The greased gearcase that turns a floor robot's brush roller must be closed against dust and hair, and the outer end of its idler pin held against up to 15 N. From the roller's axis and the case's mounting face (forward, up, outward, mm), the case rim lies at 13 outward and follows a band round circles of radius 14.3 at (0, 0), 22.3 at (10.3, 12.3) and 13.3 at (32.8, 18.3), with its cavity 1.8 inside that line and bosses for 2.2 mm screws at (−15, 0), (10, 35.5) and (44, 8.5). The 2 mm pin at (10.3, 12.3) ends at 15.0, its 39.4 mm gear has its top at 12.0 with a gate scar that may stand proud, nothing may pass 17.5, and 100,000 are made yearly.

The pin's end must stay square to the case, so the cover is PA6-GF30, moulded as a 1.8 mm plate to the rim's outline with three 2.5 mm screw holes.

A lip 0.9 mm thick laps into the cavity with about 0.1 mm of play. It hangs over the gear's teeth, so it is only 0.25 mm deep.

The gear's gate scar must not scrape. A 6 mm collar round the pin reaches in to 12.2 mm and takes the thrust near the axis, leaving at least 0.55 mm between gear and lip.

Outside, a 5 mm boss gives the pin a blind 2.05 mm hole with 1.1 mm of plastic over its end. 15 N on 2 x 2 mm of pin is 4 MPa, so the boss can stop at 16.2 mm, inside the limit.

CAD program (FreeCAD, mm):

```python
"""Roller cover."""

import FreeCAD as App
import Part
from FreeCAD import Vector
from math import acos, atan2, cos, degrees, dist, radians, sin, tan

WALL = 2
DRAFT = 1
PLAY = 0.2  # running clearance of mouldings
SMALL_CLEAR = 2.5
SMALL_BOSS = 4.8
GEAR_PIN_D = 2
GEAR_PIN_L = 16
ROLLER_STAGES = ((0.8, 14, 48), (0.8, 12, 28))  # 8 to 1
ROLLER_RIM = 13
ROLLER_CASE_R = 14.3
ROLLER_COVER_SCREWS = ((-15, 0), (10, 35.5), (44, 8.5))


def polar(r, angle, centre=(0, 0)):
    return (centre[0] + r * cos(radians(angle)), centre[1] + r * sin(radians(angle)))


def bearing_to(a, b):
    return degrees(atan2(b[1] - a[1], b[0] - a[0]))


def centres(stage):
    return stage[0] * (stage[1] + stage[2]) / 2


ORIGIN = (0, 0)
ROLLER_IDLER = polar(centres(ROLLER_STAGES[1]), 50)
ROLLER_AXLES = [polar(centres(ROLLER_STAGES[0]), 14, ROLLER_IDLER), ROLLER_IDLER, ORIGIN]


def hull(*circles):
    """The outline of a band round circles (centre, radius), which are listed anticlockwise."""
    following = (*circles[1:], circles[0])
    normals = [bearing_to(a, b) - degrees(acos((ra - rb) / dist(a, b)))
               for (a, ra), (b, rb) in zip(circles, following)]
    edges = []
    for (centre, r), (next_centre, next_r), before, after in zip(circles, following, (normals[-1], *normals), normals):
        start = Vector(*polar(r, before, centre), 0)
        middle = Vector(*polar(r, before + (after - before) % 360 / 2, centre), 0)
        end = Vector(*polar(r, after, centre), 0)
        edges.append(Part.Arc(start, middle, end).toShape())
        edges.append(Part.LineSegment(end, Vector(*polar(next_r, after, next_centre), 0)).toShape())
    return Part.Face(Part.Wire(edges))


def prism(face, z0, z1):
    return face.extrude(Vector(0, 0, z1 - z0)).translated(Vector(0, 0, z0))


def cylinders(d, z0, z1, places):
    return [Part.makeCylinder(d / 2, z1 - z0, Vector(x, y, z0)) for x, y in places]


def boss(d, z0, z1, place):
    """A round post, d across at the free end z1."""
    height = abs(z1 - z0)
    way = Vector(0, 0, 1 if z1 > z0 else -1)
    return Part.makeCone(d / 2 + height * tan(radians(DRAFT)), d / 2, height, Vector(*place, z0), way)


def bore(d, z0, z1, place, lead):
    """A straight hole, upward, with a lead-in at the mouth z0."""
    mouth = Part.makeCone(d / 2 + lead, d / 2, lead, Vector(*place, z0))
    return Part.makeCylinder(d / 2, z1 - z0, Vector(*place, z0)).fuse(mouth)


def case_cover(outline, screws, axles, rim):
    """A cover with a lip that laps into the case and keeps dust from the grease."""
    plate = prism(outline(0), rim, rim + 1.8)
    plate = plate.multiFuse(cylinders(SMALL_BOSS + 0.2, rim, rim + 1.8, screws)).removeSplitter()
    lip = prism(outline(-WALL + 0.1), rim - 0.25, rim)
    lip = lip.cut(prism(outline(-WALL - 0.8), rim - 1, rim + 1))
    for post in cylinders(SMALL_BOSS + 0.6, rim - 1, rim + 1, screws):
        lip = lip.cut(post)
    cover = plate.multiFuse([lip] + [boss(5, rim + 1.8, GEAR_PIN_L + 0.2, axle) for axle in axles])
    for hole in cylinders(SMALL_CLEAR, rim - 1, rim + 2.8, screws):
        cover = cover.cut(hole)
    return cover.removeSplitter()


def roller_case_outline(more):
    """The case's band, grown by more. Its nose is set back 1.5 from the roller motor's axle, to leave room for the motor of the robot's drive wheel, which swings past in front."""
    (x, y), idler, _ = ROLLER_AXLES
    return hull((ORIGIN, ROLLER_CASE_R + more), (idler, 22.3 + more), ((x - 1.5, y), 13.3 + more), (idler, 22.3 + more))


thrust_z = ROLLER_RIM - 1 + PLAY
cover = case_cover(roller_case_outline, ROLLER_COVER_SCREWS, [ROLLER_IDLER], ROLLER_RIM)
cover = cover.fuse(boss(6, ROLLER_RIM + 0.5, thrust_z, ROLLER_IDLER))  # a thrust collar keeps the gate in the gear's rim off the cover
cover = cover.cut(bore(GEAR_PIN_D + 0.05, thrust_z, GEAR_PIN_L - 0.9, ROLLER_IDLER, 0.3))

result = cover.removeSplitter()
Part.show(result)
```
